We need the shaft that lifts a microscope's stage. Reduction gears in the left knob turn it, and it drives the stage's rack, 37.7 mm a turn.

Lengths count from the arm's middle, positive to the left. It runs in a brass sleeve of 14 mm bore, from -38.5 to 35.6, and is inserted from the left. At the middle the sleeve has a window 12 mm wide. There the rack, module 0.5 and 10 mm wide, passes with its pitch line 6.2 mm in front of the axis. Beyond the sleeve's left end it meshes with a 12-tooth gear, module 0.5, profile shift +0.3, 12.5 mm off axis, at a ratio of 38:12. This mesh lies inside the knob hub's 20 mm bore. The hubs' end walls are at ±38.8. An 8 mm shaft turns inside the part.

Torque reaches 480 N mm before a friction drive slips. Operation is by hand, greased, at 5 to 40 °C; 20,000 are needed yearly.

Two gears and two journals must run true to each other, so they are one piece: turned from free-cutting steel, then hobbed, then blackened.

A lift of 37.7 mm a turn at module 0.5 asks for 24 teeth. Their tips measure 13 mm and pass through the 14 mm sleeve at assembly. The teeth are 12 mm long for the 10 mm rack. Necks of 10.5 mm on both sides lie below the tooth roots, so the hob runs out freely.

The end gear has 38 teeth. Unshifted, its tips would measure 20 mm and touch the hub's bore. A shift of -0.3 brings them to 19.7 mm and matches the small gear's +0.3 at 12.5 mm centres. At 480 N mm its teeth carry 480/9.5 = 51 N.

The journals are 13.96 mm, for a free fit. The 8.2 mm bore clears the inner shaft and leaves 1.15 mm of wall at the necks. There 480 N mm gives only about 3 MPa in shear.

The part in CadQuery (millimetres):

```python
"""Focus pinion."""

from math import acos, cos, degrees, pi, radians, sin, tan
import cadquery as cq

FIT = 0.04  # comes off a shaft that runs or slips in its bore


def polar(radius, angle):
    return radius * cos(radians(angle)), radius * sin(radians(angle))


MODULE, BACKLASH, PRESSURE_ANGLE = 0.5, 0.04, 20
PINION = (24, 0)  # teeth, shift
LARGE = (38, -0.3)
GEAR_Y = (35.7, 43, 45.9)
HUB_Y = 38.8
SLEEVE_BORE_D = 14


def tip_d(gear):
    teeth, shift = gear
    return MODULE * (teeth + 2 + 2 * shift)


PINION_HALF, PINION_END, END_GEAR_Y = 6, HUB_Y - 0.2, GEAR_Y[0]


def toothed(gear, z0, z1):
    """A gear from z0 to z1, its involute outline with a tooth on +x."""
    teeth, shift = gear
    pitch_r, angle = MODULE * teeth / 2, radians(PRESSURE_ANGLE)
    base_r, tip_r = pitch_r * cos(angle), tip_d(gear) / 2
    root_r = tip_r - 2.25 * MODULE
    at_base = (MODULE * (pi / 2 + 2 * shift * tan(angle)) - BACKLASH) / (2 * pitch_r) + tan(angle) - angle
    start_r = max(base_r, root_r + 0.1)

    def flank(tooth, side):
        rolls = [(r, acos(min(base_r / r, 1))) for r in (root_r, start_r, (start_r + tip_r) / 2, tip_r)]
        return [polar(r, tooth * 360 / teeth + side * degrees(at_base - tan(a) + a)) for r, a in rolls]

    outline = cq.Workplane("XY", origin=(0, 0, z0)).moveTo(*flank(0, -1)[0])
    for k in range(teeth):
        a, b = flank(k, -1), flank(k, 1)[::-1]
        if k > 0:
            outline = outline.lineTo(*a[0])
        outline = (
            outline.lineTo(*a[1])
            .threePointArc(a[2], a[3])
            .lineTo(*b[0])
            .threePointArc(b[1], b[2])
            .lineTo(*b[3])
        )
    return outline.close().extrude(z1 - z0)


shaft = (
    cq.Workplane("XY", origin=(0, 0, -PINION_END))
    .circle((SLEEVE_BORE_D - FIT) / 2)
    .extrude(PINION_END - 19)
    .faces(">Z")
    .workplane()
    .circle(10.5 / 2)
    .extrude(2 * 19)
    .faces(">Z")
    .workplane()
    .circle((SLEEVE_BORE_D - FIT) / 2)
    .extrude(END_GEAR_Y - 19)
)

result = (
    shaft.union(toothed(PINION, -PINION_HALF, PINION_HALF))
    .union(toothed(LARGE, END_GEAR_Y, PINION_END))
    .faces(">Z")
    .workplane(origin=(0, 0, PINION_END))
    .hole(8.2)
)
```
